This gear passes a motor's torque to the hollow input sleeve of a robot's swivel reducer. From the sleeve's end face, a spigot 59.97 mm across stands 4 mm up, inside six M4 threads on a 69 mm circle. The driving pinion has 31 teeth of module 1.5, runs at 108 mm centres and spans −1 to 17 mm from that face. The housing leaves a room 178 mm across and 20 mm high. The gear turns at about 1200 rpm in grease, carries 38 N m at peak and reverses constantly; the mesh may have 0.15 mm of play. One goes into each of 500 robots a year.

Centres of 108 mm with 31 teeth call for 113 teeth here, which makes the gear 172.5 mm over its tips and leaves 2.75 mm to the housing. At peak the teeth carry 38 / 0.08475 = 450 N. The load is modest but it reverses for years, so the teeth are hobbed in 16MnCr5 and case-hardened.

The bore is ground after hardening, because its fit on the spigot sets the centre distance. The teeth are thinned by 0.075 mm, half of the allowed play.

The gear is 16 mm wide, so the pinion overlaps it by 1 mm on each side. Inside the rim the web is only 7 mm thick. That saves inertia on a fast part and sinks the M4 heads below the front face. The rim keeps 6.6 mm under the tooth roots.

The part in CadQuery (millimetres):

```python
"""Swivel wheel."""

import math
import cadquery as cq

LEAD = 0.5  # lead-in of seats and spigots
CLEAR = {4: 4.5}
GEAR_MODULE = 1.5
SWIVEL_TEETH = (31, 113)
INPUT_BACKLASH = 0.075

input_d, unit_bore = 77, 57
teeth, width = SWIVEL_TEETH[1], 16
web = 7
bore = unit_bore / 2 + 1.5
tip = GEAR_MODULE * (teeth + 2) / 2


def gap_flank(module, teeth, addendum, dedendum, backlash):
    """Points (radius, angle in radians) up one side of a gap between 20 degree involute teeth."""
    pitch_r = module * teeth / 2
    base_r, root_r = pitch_r * math.cos(math.radians(20)), pitch_r - dedendum

    def involute(r):
        a = math.acos(min(base_r / r, 1))
        return math.tan(a) - a

    half = (math.pi * module / 4 + backlash / 2) / pitch_r - involute(pitch_r)
    radii = [root_r + (addendum + dedendum) * k / 7 for k in range(8)]
    return [(r, half + involute(r)) for r in radii]


wheel = (
    cq.Workplane("XZ")
    .moveTo(bore + LEAD, 0)
    .lineTo(tip - LEAD, 0)
    .lineTo(tip, LEAD)
    .lineTo(tip, width - 1)
    .lineTo(tip - 1, width)
    .lineTo(tip - 10, width)
    .lineTo(tip - 10, web + 1)
    .tangentArcPoint((tip - 11, web), relative=False)
    .lineTo(bore, web)
    .lineTo(bore, LEAD)
    .close()
    .revolve(360, (0, 0), (0, 1))
)

# Spur teeth, the first on +x
flank = gap_flank(GEAR_MODULE, teeth, 1.3 * GEAR_MODULE, 1.25 * GEAR_MODULE, INPUT_BACKLASH)
upper = [(r * math.cos(a), r * math.sin(a)) for r, a in flank]
lower = [(x, -y) for x, y in upper]
gap = (
    cq.Workplane("XY")
    .moveTo(*lower[0])
    .spline(lower[1:], includeCurrent=True)
    .lineTo(*upper[-1])
    .spline(upper[-2::-1], includeCurrent=True)
    .close()
    .extrude(width)
    .val()
)
gaps = (
    cq.Workplane("XY")
    .polarArray(0, 180 / teeth, 360, teeth)
    .eachpoint(lambda loc: gap.moved(loc))
)
wheel = wheel.cut(gaps)

# The screws in the end of a hollow unit's input sleeve
screws = (
    cq.Workplane("XY")
    .polarArray(((input_d + unit_bore) / 2 + 2) / 2, 0, 360, 6)
    .circle(CLEAR[4] / 2)
    .extrude(web)
)

result = wheel.cut(screws)
```
